- Closes a busbar outlet to IP55 when no tap-off is plugged in; opened by one finger, without tools.
- Datum: casing's outer face at mid-height; x along, y up, z outward (mm).
- Outlet flange: 64 x 115 centred at (0, 5), top at z = 3. Sealing rim: 47.4 x 110, top at z = 8.7.
- Hinge hooks: 8.6 long, up to z = 10, at y = -33 and 43; 2.8 seats at x = 32, z = 7, with 2.2 mouths facing +x.
- Catch: undercut 7 wide, z = 1 to 2, in the flange edge at x = -32, y = -24.
- Upper snap: 0.7 ridge in a 9 wide hole at x = -27, y = 42.
- Foam frame carried inside: 49 x 111 x 2.5, squeezed to 1.5 on the rim, pushing back with about 20 N.
- Must swing at least 170° and lie back along the casing.
- 80,000 a year; indoors, 55 °C.

The flap needs springy catches and a stiff lid in one piece, so it is moulded in flame-retardant PC-ABS with 1.8 mm walls.

Its skirt stands on the flange, which puts the inside of the roof at z = 10.2. That leaves the foam 1.5 mm above the rim. The foam pushes along the whole free edge, so a rib 78 mm long stiffens that edge, and it is held at two places: the catch below and a grooved leg on the ridge above.

The catch is a U with a finger tab on its outer leg. Lifting the tab bends the barb out of the undercut. The barb overlaps the flange by 0.6 mm, and its leg is 1 mm thick and 8.3 mm long, so snapping in strains it 1.5 x 1 x 0.6 / 8.3² = 1.3%. A window above the barb lets the mould form it without a slide.

Pivot bars of 2.6 mm cross notches that clear the hooks. With the axis at z = 7 and the flap's top at z = 12, the open flap lies 2 mm off the casing at 180°.

The part in build123d (millimetres):

```python
"""Flap."""

from math import radians, tan
from build123d import *

PLAY = 0.2
DRAFT = 1
DEEP_DRAFT = 0.5
OUTLET_UP = 5
FLAP = (66, 115)
FLAP_TOP = 12
FLAP_WALL = 1.8
FLAP_FLAT, FLAP_BEVEL = 53, 22
HINGE_X, HINGE_Z, HINGE_D, HINGE_L, HINGE_PITCH = 32, 7, 2.6, 9, 76
HINGE_YS = [OUTLET_UP + s * HINGE_PITCH / 2 for s in (-1, 1)]
HINGE_NOTCH = (7, HINGE_L)
TAB, TAB_ROOT, TAB_Y, TAB_Z = (6.5, 16), (7, 22), -24, 7.8
CATCH_W = 12
CATCH_T = 1
CATCH_GAP = 1.5
CATCH_FOOT = 0.3
BASE = (64, 115)
BASE_Z = 1
BED_Z = 3
SWING, SWING_Z = (10, FLAP[1] + 1), HINGE_Z - 2.5
CATCH_X, CATCH_Z, KEEP_Z = -BASE[0] / 2 - PLAY, FLAP_TOP - FLAP_WALL, 2
BARB, BARB_W, BARB_Z, CATCH_BACK = 0.8, 5, KEEP_Z - PLAY / 2, CATCH_X - CATCH_T
PIP_X = -27.5
PIP_Y = 42
PIP_W = 8
PIP = 0.5
FLAP_RIB = (1.2, 78)
FLAP_RIB_Y = -3


def mirrored(points):
    return [(-u, v) for u, v in reversed(points)] + points


def boss(places, size, z0, z1, r=0, taper=0, mode=Mode.ADD):
    """Adds a block at each place, of that size at z0 and narrowing toward z1."""
    with BuildPart() as block:
        with BuildSketch(Plane.XY.offset(z0)) as plan:
            Rectangle(*size)
            if r:
                fillet(plan.vertices(), r)
        extrude(amount=z1 - z0)
        if taper:
            draft(block.faces().sort_by(Axis.Z)[1:-1], Plane.XY.offset(z0), taper if z1 > z0 else -taper)
    with Locations(places):
        add(block.part, mode=mode)


def pocket(places, size, z0, z1, r=0, taper=0):
    boss(places, size, z0, z1, r, taper, Mode.SUBTRACT)


MIDDLE = [(0, OUTLET_UP)]


def pip_outline(far):
    """From the pip's two slopes to x = far: the upper one leads the flap's leg in, the lower one holds it."""
    root = PIP_X - PLAY
    with BuildSketch(Plane.XZ.offset(-PIP_Y)) as outline:
        Polygon((root, BED_Z), (PIP_X + PIP, KEEP_Z), (root, KEEP_Z - PIP - PLAY), (root, BASE_Z), (far, BASE_Z), (far, BED_Z), align=None)
    return outline.sketch


def flap_form(inset):
    """The flap's outside (inset 0) or hollow (inset FLAP_WALL), bevelled along both upright edges."""
    x, top = FLAP[0] / 2 - inset, FLAP_TOP - inset
    bevel = (x - FLAP_FLAT / 2) * tan(radians(FLAP_BEVEL))
    with BuildPart() as form:
        boss(MIDDLE, (2 * x, FLAP[1] - 2 * inset), BED_Z, top, 5 - inset, DRAFT)
        with BuildSketch(Plane.XZ) as section:
            Polygon(*mirrored([(FLAP_FLAT / 2, top), (x, top - bevel), (x, BED_Z)])[::-1], align=None)
            fillet(section.vertices().group_by(Axis.Y)[-1], 4 - inset)
        extrude(amount=FLAP[1], both=True, mode=Mode.INTERSECT)
        if not inset:
            fillet(form.edges().filter_by(lambda e: e.bounding_box().min.Z > HINGE_Z), 1.2)
    return form.part


with BuildPart() as flap:
    add(flap_form(0))
    for z in (FLAP_TOP, BED_Z):  # root of the catch
        boss([(CATCH_BACK + TAB_ROOT[0] / 2, TAB_Y)], TAB_ROOT, CATCH_Z, z, taper=DRAFT)
    add(flap_form(FLAP_WALL), mode=Mode.SUBTRACT)
    boss([(HINGE_X - 1, y) for y in HINGE_YS], (2, HINGE_L + 4), HINGE_Z + 2, HINGE_Z)  # cheeks for the pivot bars
    pocket([(HINGE_X, OUTLET_UP)], SWING, BED_Z, SWING_Z)  # room to swing
    pocket([(HINGE_X, y) for y in HINGE_YS], HINGE_NOTCH, HINGE_Z, FLAP_TOP, taper=-DRAFT)
    pocket([(HINGE_X, y) for y in HINGE_YS], HINGE_NOTCH, HINGE_Z, BED_Z, taper=-DRAFT)
    with Locations([(HINGE_X, y, HINGE_Z) for y in HINGE_YS]):
        Cylinder(HINGE_D / 2, HINGE_L + 4, rotation=(90, 0, 0))
    pocket([(CATCH_X, TAB_Y)], (4, TAB[1] + 2), CATCH_Z, BED_Z, taper=-DRAFT)  # frees the catch from the skirt
    pocket([(CATCH_X + 0.75, TAB_Y)], (1.5, BARB_W + 1), CATCH_Z, FLAP_TOP)  # window over the barb
    # The catch is a U with the finger tab on its outer leg: lifting the tab bends the barb out of its keep.
    loop = CATCH_T + CATCH_GAP + FLAP_WALL
    boss([(CATCH_X - loop / 2, TAB_Y)], (loop, CATCH_W), CATCH_Z, CATCH_FOOT, taper=DEEP_DRAFT)
    pocket([(CATCH_BACK - TAB[0] / 2, TAB_Y)], TAB, TAB_Z, CATCH_Z)
    pocket([(CATCH_BACK - CATCH_GAP / 2, TAB_Y)], (CATCH_GAP, TAB[1]), TAB_Z, CATCH_FOOT + FLAP_WALL, taper=DEEP_DRAFT)
    boss([(CATCH_BACK - CATCH_GAP - TAB[0] / 2, TAB_Y)], TAB, TAB_Z, TAB_Z + FLAP_WALL, 2, DRAFT)
    with BuildSketch(Plane.XZ.offset(-TAB_Y)):
        Polygon((CATCH_X - PLAY, CATCH_FOOT), (CATCH_X + BARB, BARB_Z - PLAY), (CATCH_X + BARB, BARB_Z),
                (CATCH_X - PLAY, BARB_Z), align=None)
    extrude(amount=BARB_W / 2, both=True)
    # A rib stiffens the free edge; above it a grooved leg snaps over the base's pip and lets go at a pull.
    boss([(PIP_X + FLAP_RIB[0] / 2, FLAP_RIB_Y)], FLAP_RIB, CATCH_Z + 1, BED_Z + PLAY, taper=DEEP_DRAFT)
    boss([(PIP_X + FLAP_RIB[0] / 2, PIP_Y)], (FLAP_RIB[0], PIP_W), CATCH_FOOT, CATCH_Z + 1, taper=-DEEP_DRAFT)
    extrude(pip_outline(PIP_X - 1), PIP_W, both=True, mode=Mode.SUBTRACT)

result = flap.part
```
